Inside the iron base of a surface grinder, an upright feed screw needs a guide just above the gear that turns it. The base offers a 38 mm bore, 40 mm long. Taking the bore's lower end as zero, it opens into a 42 mm bore at 40 mm, from which the part goes in, and the gear's teeth begin 15 mm below zero. The screw's journal is 29.96 mm and runs right through. It turns slowly, by hand or in small steps, and the gear pushes it sideways with up to about 400 N. Nobody can reach the place to oil it. Oil comes only down the screw from above, and enough must pass to reach the gear. 60 are needed a year.

The load is light: 400 N on 30 x 40 mm is 0.33 N/mm². The harder demand is letting oil through. I turn a plain bush from CuSn12 bronze tube, which runs well on steel with little oil. It is 40 mm long and fills the bore.

The outside is 38.06 mm, a press fit of 0.06 mm. Pressing closes the bore by about 0.05 mm, so it is made 30.05 mm and ends near 30.00 mm, which leaves 0.04 mm on the journal. That gap alone would hold the oil back above the bush. One broached groove, 4 mm wide and about 1.5 mm deep, therefore runs the full length and feeds the gear below. It leaves 2.5 mm of wall behind it. Chamfers of 0.5 mm at both ends lead the bush into its seat and the journal into the bush.

The model, in FreeCAD:

```python
"""Screw bush. Bored over size by what the press fit takes; its groove lets the screw's oil on to the gears"""

import FreeCAD as App
import Part
from FreeCAD import Vector

TIGHT = 0.03

OIL_WAY_W, OIL_WAY_R, BUSH_CLOSES = 4, 16.5, 0.05

piece = Part.makeCylinder((38 + 2 * TIGHT) / 2, 40)
piece = piece.cut(Part.makeCylinder((30 + BUSH_CLOSES) / 2, 40))
rims = [e for e in piece.Edges if isinstance(e.Curve, Part.Circle)]
piece = piece.makeChamfer(0.5, rims)

oil_way = Part.makeBox(OIL_WAY_R, OIL_WAY_W, 40, Vector(0, -OIL_WAY_W / 2, 0))
result = piece.cut(oil_way)
Part.show(result)
```
